We need the rib that shapes the rear of a glider wing at its centre joint. Two stand face to face there, one for each half wing, and the halves rise 2.5° outward from the joint.

Take y aft from the leading edge and z up from the flat underside. The rib fills the space between a plywood brace, whose rear face is at y = 66 mm, and the trailing-edge strip, whose front face is at y = 166. Wooden skins 0.8 mm thick lie flush above and below it.

The wing's outer surface is 18.8 mm high at y = 61.9. It falls on a 240 mm radius to a 5.5° slope, runs straight for 6 mm, then follows a 300 mm radius to 11° at y = 119.3, z = 13. From there it is straight to 1.2 mm high at y = 180.

Rubber bands over the wing press on this area with about 14 N in all. Every gram counts. Yearly need: 300.

The load is light and spread out, so this rib is mostly a former and a gluing face. Cedar is light enough and laser-cuts cleanly. I make it 3 mm thick so that the skins have a good land where they meet at the joint.

The outline is the wing section from y = 66 to 166, let down 0.9 mm above and below: 0.8 mm for the skin and 0.1 mm to spare. The spare is needed because the rib stands upright while the skins rise at 2.5°. Across half its thickness that is 1.5 × tan 2.5° = 0.07 mm.

Two round-ended slots take out weight, about 32 × 9 mm in the deep part and 25 × 3.6 mm behind it. Their heights follow the falling section, and at least about 2 mm of wood stays around them. The last 30 mm is too shallow for a slot and stays solid.

The part in build123d (millimetres):

```python
"""Root tail rib."""

import math
from build123d import *

ROOT_CHORD, TIP_CHORD, TIP_SWEEP = 180, 142, 18
SECTION = [(40, 168, 0.3, 0.3), (2.5, 52, 0.3, 0.3), (8, 36, 0.3, 0.3), (16, 22, 11, 0.3), (34, 10, 14, 0.3), (100, 0, 0, 0), (240, -5.5, 6, 0.3), (300, -11, 0, 0)]
UNDER = 180
CHIN = 168
CREST = 0
TAIL = SECTION[-1][1]
EDGE_T = 1.2  # thickness at the trailing edge
TRAILING_W = 14
END_RIB_T = 3
RIB_HOLES = [(0.185, 0.13), (0.48, 0.18), (0.68, 0.14)]  # place and length, as parts of the chord
RIB_RIM = 3
SPAR_REAR, CAP_WIDTHS, CAP_T, CAP_GAP = 62, {"inner": 10, "outer": 6}, 3, 0.08
CENTRE_BRACE_T = 4
SHEET_T = 0.8
LOWER_SHEET_T = 0.6
GLUE = 0.1  # room left at joints that are sanded to fit
FILM_LAP = 5
SPAR_FRONT = {panel: SPAR_REAR - width for panel, width in CAP_WIDTHS.items()}


def tan(angle):
    return math.tan(math.radians(angle))


def heading(slope):
    return Vector(math.cos(math.radians(slope)), math.sin(math.radians(slope)))


def rounded(corners, radii, close=False):
    """A wire through the corners, each rounded with its radius."""
    corners, ends, edges = [Vector(c) for c in corners], [], []
    for k, (corner, radius) in enumerate(zip(corners, radii)):
        back, on = (corners[k - 1] - corner).normalized(), (corners[(k + 1) % len(corners)] - corner).normalized()
        reach = radius / tan(back.get_angle(on) / 2) if radius else 0
        ends.append((corner + back * reach, corner + on * reach, -back))
    for k, (start, end, way) in enumerate(ends):
        if radii[k]:
            edges.append(Edge.make_tangent_arc(start, way, end))
        if close or k + 1 < len(ends):
            edges.append(Edge.make_line(end, ends[(k + 1) % len(ends)][0]))
    return Wire(edges)


def outline(corners):
    """The face inside corners (u, v) or (u, v, radius)."""
    face = Face(rounded([c[:2] for c in corners], [c[2] if len(c) > 2 else 0 for c in corners], close=True))
    return face if face.normal_at().Z > 0 else -face


def patch(u0, u1, v0=-200, v1=200):
    return outline([(u0, v0), (u1, v0), (u1, v1), (u0, v1)])


def plate(profile, thickness, plane=Plane.XY, both=False):
    """A flat piece: the profile on that plane, extruded along its normal or to both sides."""
    with BuildPart() as piece:
        with BuildSketch(plane):
            add(profile)
        extrude(amount=thickness / 2 if both else thickness, dir=plane.z_dir, both=both)
    return piece.part


def leading_y(f):
    return TIP_SWEEP * f


def trailing_y(f):
    return leading_y(f) + ROOT_CHORD + (TIP_CHORD - ROOT_CHORD) * f


def section_arcs(f):
    """Centre, radius, first and last slope of each arc. The straight on the crest makes up the chord."""
    arcs, point, slope = [], Vector(), UNDER
    for radius, end, root, tip in SECTION:
        centre = point - heading(slope + 90) * radius
        arcs.append((centre, radius, slope, end))
        point, slope = centre + heading(end + 90) * radius + heading(end) * (root + (tip - root) * f), end
    shift = leading_y(f) - (arcs[1][0].X - arcs[1][1])
    crest = trailing_y(f) - shift - point.X - (point.Y - EDGE_T) / tan(-TAIL)
    return [(centre + Vector(shift + crest * (first <= CREST), 0), radius, first, last) for centre, radius, first, last in arcs]


def crest_end(f):
    return next(centre + Vector(0, radius) for centre, radius, first, last in section_arcs(f) if first == CREST)


def spar_top(f):
    return crest_end(f).Y - SHEET_T - CAP_GAP


def contour(f, off, high, low, under=None, over=None):
    """The section's edges from slope high to slope low, off outside the wood; straights run back from them to y = under and y = over."""
    edges = []
    for centre, radius, first, last in section_arcs(f):
        first, last = min(first, high), max(last, low)
        if first > last:
            start, middle, end = (centre + heading(s + 90) * (radius + off) for s in (first, (first + last) / 2, last))
            if edges or under:
                edges.append(Edge.make_line(edges[-1] @ 1 if edges else (under, -off), start))
            edges.append(Edge.make_three_point_arc(start, middle, end))
    if over:
        on_wood = end - heading(low + 90) * off
        edges.append(Edge.make_line(end, end + heading(low) * ((over - on_wood.X) / heading(low).X)))
    return edges


def hem_arc(f):
    """Centre, radius, first and last slope of the covering's turn round the trailing edge."""
    radius = EDGE_T * heading(TAIL).X / (1 + heading(TAIL).X)
    return Vector(trailing_y(f), radius), radius, TAIL + 360, UNDER


def hem(f, off):
    """Its edges: the lap on top of the trailing edge, and the turn."""
    centre, radius, first, last = hem_arc(f)
    start, middle, end = (centre + heading(s + 90) * (radius + off) for s in (first, (first + last) / 2, last))
    return [Edge.make_line(start - heading(TAIL) * FILM_LAP, start), Edge.make_three_point_arc(start, middle, end)]


def section_face(f, off=0):
    edges = contour(f, off, UNDER, TAIL, trailing_y(f), trailing_y(f))
    return -Face(Wire([*edges, Edge.make_line(edges[-1] @ 1, edges[0] @ 0)]))


def layer(f, inner, outer, high, low, under=None, over=None, hemmed=False):
    """The section of a covering between two offsets."""
    inside, outside = (hem(f, off) * hemmed + contour(f, off, high, low, under, over) for off in (inner, outer))
    return Face(Wire([*inside, Edge.make_line(inside[-1] @ 1, outside[-1] @ 1), *outside, Edge.make_line(outside[0] @ 0, inside[0] @ 0)]))


def rib_profile(f, front, rear, panel, sheeted=False, spare=0):
    """A rib between y = front and rear, let down for the sheeting and notched for that panel's spar caps."""
    chord = trailing_y(f) - leading_y(f)
    with BuildSketch() as rib:
        add(section_face(f, -spare))
        add(layer(f, -LOWER_SHEET_T - spare, 1, UNDER, CHIN, under=SPAR_REAR), mode=Mode.SUBTRACT)
        if sheeted:
            add(layer(f, -SHEET_T - spare, 1, SECTION[1][1], TAIL, over=trailing_y(f) - TRAILING_W), mode=Mode.SUBTRACT)
            add(patch(SPAR_REAR, trailing_y(f) - TRAILING_W, -1, SHEET_T + spare), mode=Mode.SUBTRACT)
        else:
            add(layer(f, -SHEET_T - spare, 1, SECTION[1][1], CREST, over=crest_end(f).X + GLUE), mode=Mode.SUBTRACT)
        add(patch(SPAR_FRONT[panel], SPAR_REAR, -1, LOWER_SHEET_T + CAP_T + spare), mode=Mode.SUBTRACT)
        add(patch(SPAR_FRONT[panel], SPAR_REAR, spar_top(f) - CAP_T - spare), mode=Mode.SUBTRACT)
        add(patch(front, rear), mode=Mode.INTERSECT)
        for place, length in RIB_HOLES:  # lightening holes
            y, length = leading_y(f) + place * chord, length * chord
            nose = y < SPAR_REAR
            shallow = y + (-length if nose else length) / 4
            top = (section_face(f) & patch(shallow, shallow + 0.1)).bounding_box().max.Y - SHEET_T * (sheeted or nose)
            bottom = LOWER_SHEET_T if nose else SHEET_T * sheeted
            with Locations((y, (top + bottom) / 2)):
                SlotOverall(length, round(top - bottom - 2 * RIB_RIM, 1), mode=Mode.SUBTRACT)
    return rib.sketch


f = 0
front = SPAR_REAR + CENTRE_BRACE_T
rear = ROOT_CHORD - TRAILING_W
sheeted = True

result = plate(rib_profile(f, front, rear, "inner", sheeted, GLUE), END_RIB_T, Plane.YZ, both=True)
```
